A rigid shell on a powered knee brace presses on the shin with up to 185 N when it bends the leg, and needs a soft lining between it and the skin. The shell's inner face is a cone about the leg's axis, 67 mm in radius at knee height and narrowing downward at 5° to the axis. With angles counted from the front (270° is the outer side) and depths below the knee, its corners lie at 242°/248 mm, 291°/248, 305°/215, 406°/224, 406°/88, 340°/63, 278°/63 and 242°/106. Screw heads and pin pockets open through that face and must not touch the wearer, yet stay within reach for service. The calf measures 330 to 380 mm round. Sweat and frequent washing are normal; five a year.

Comfort here means spreading 185 N. The push is straight back, so only the shell's area as seen from the front counts, roughly 140 cm²; an even contact would be about 13 kPa, and 4 mm of foam is enough to even out the curve of the shin. At the top edge it leaves a radius of 57.5 mm, or 361 mm round, inside the range of calves.

I cut the liner flat from cloth-faced foam and bend it warm over a form. A cone unrolls without stretching, so the flat pattern is exact and no mould is needed. The outline follows the shell's but runs 3 mm past it all round, which puts foam rather than a hard rim against the skin.

There are no holes. Self-adhesive hook-and-loop holds the sheet in the shell. The sheet covers every screw and pocket, and comes out whole for washing or for access to them.

The part in build123d (millimetres):

```python
"""Calf liner."""

import math
from collections import namedtuple
from build123d import *

OUTER_SIDE = 270
Cone = namedtuple("Cone", "r flare begin end flat")  # radius at the knee's height, half angle, where it begins and ends, and how far it runs on flat
CALF_R, CALF_FLARE, CALF_EDGE, CALF_END = 67, 5, 242, -248
CALF_WING = 406
LINER = 4
LINER_MARGIN = 3


def polar(r, angle):
    return r * math.cos(math.radians(angle)), r * math.sin(math.radians(angle))


def rounded(corners):
    """A flat outline through (x, y, radius) corners."""
    with BuildSketch() as flat:
        with BuildLine():
            Polyline(*[c[:2] for c in corners], close=True)
        make_face()
        for x, y, r in corners:
            if r:
                fillet(flat.vertices().sort_by_distance((x, y, 0))[0], r)
    face = flat.face()
    return face if face.normal_at().Z > 0 else -face


def grown(cone, out):
    """The cone that lies so far outside another."""
    return cone._replace(r=cone.r + out / math.cos(math.radians(cone.flare)))


def unrolled(cone, angle, z, ahead=0):
    """A point of a cone on its flat pattern, whose y runs up the leg's outer side from the knee's height."""
    cos, sin = polar(1, cone.flare)
    x, y = polar(cone.r / sin + z / cos, 90 - (angle - OUTER_SIDE) * sin)
    return x + ahead, y - cone.r / sin


def rolled(cone, x, y, out=0):
    """A point of the flat pattern on its cone, or so far outside it."""
    cos, sin = polar(1, cone.flare)
    ahead, apex = max(x, 0) if cone.flat else 0, cone.r / sin
    slant, angle = math.hypot(x - ahead, y + apex), OUTER_SIDE + math.degrees(math.atan2(x - ahead, y + apex)) / sin
    return Vector(*polar(slant * sin + out * cos, angle), (slant - apex) * cos - out * sin) + Vector(ahead, 0, 0)


def swept(cone, profile):
    """A section on the outer side, turned round the leg and run on flat."""
    face = Face(Wire.make_polygon(profile))
    with BuildPart() as body:
        revolve(face.rotate(Axis.Z, cone.begin - OUTER_SIDE), Axis.Z, cone.end - cone.begin)
        if cone.flat:
            extrude(face, cone.flat, dir=(1, 0, 0))
    return body.solid()


def trimmed(wall, cone, reach, flat, edge_round=0):
    """Cuts a wall, which lies within reach of a cone, square to that cone, to an outline on its flat pattern."""
    rim = []
    for edge in flat.outer_wire().edges():
        steps = max(6, round(edge.length / 4))
        points = [edge @ (k / steps) for k in range(steps + 1)]
        curves = [Edge.make_spline([rolled(cone, p.X, p.Y, side) for p in points], parameters=list(range(steps + 1))) for side in (-reach, reach)]
        rim.append(Face.make_surface_from_curves(*curves))
    wall = min(wall.split(Shell(rim), Keep.ALL), key=lambda piece: piece.bounding_box().size.Z)
    return wall.fillet(edge_round, max(wall.faces(), key=lambda face: face.area).outer_wire().edges()) if edge_round else wall


def wrapped(cone, thick, flat, edge_round=0):
    """An even wall whose middle is a cone."""
    box = flat.bounding_box()
    low, high = box.min.Y - 15, box.max.Y + 25
    wall = swept(cone, [rolled(cone, 0, y, side * thick / 2) for y, side in ((low, -1), (low, 1), (high, 1), (high, -1))])
    return trimmed(wall, cone, thick, flat, edge_round)


CALF_BORE = Cone(CALF_R, CALF_FLARE, CALF_EDGE - 12, CALF_WING + 12, 0)  # from the outer side of the calf round the shin
CALF_LINER = grown(CALF_BORE, -LINER / 2)


def calf_outline(cone, margin=0):
    edge = [(CALF_EDGE, CALF_END, 18), (291, CALF_END, 12), (305, -215, 14), (CALF_WING, -224, 12), (CALF_WING, -88, 22), (340, -63, 60), (278, -63, 25), (CALF_EDGE, -106, 30)]
    with BuildSketch() as outline:
        add(rounded([(*unrolled(cone, angle, z), corner) for angle, z, corner in edge]))
        if margin:
            offset(amount=margin)
    return outline.face()


with BuildPart() as part:
    add(wrapped(CALF_LINER, LINER, calf_outline(CALF_LINER, LINER_MARGIN)))

result = part.part
```
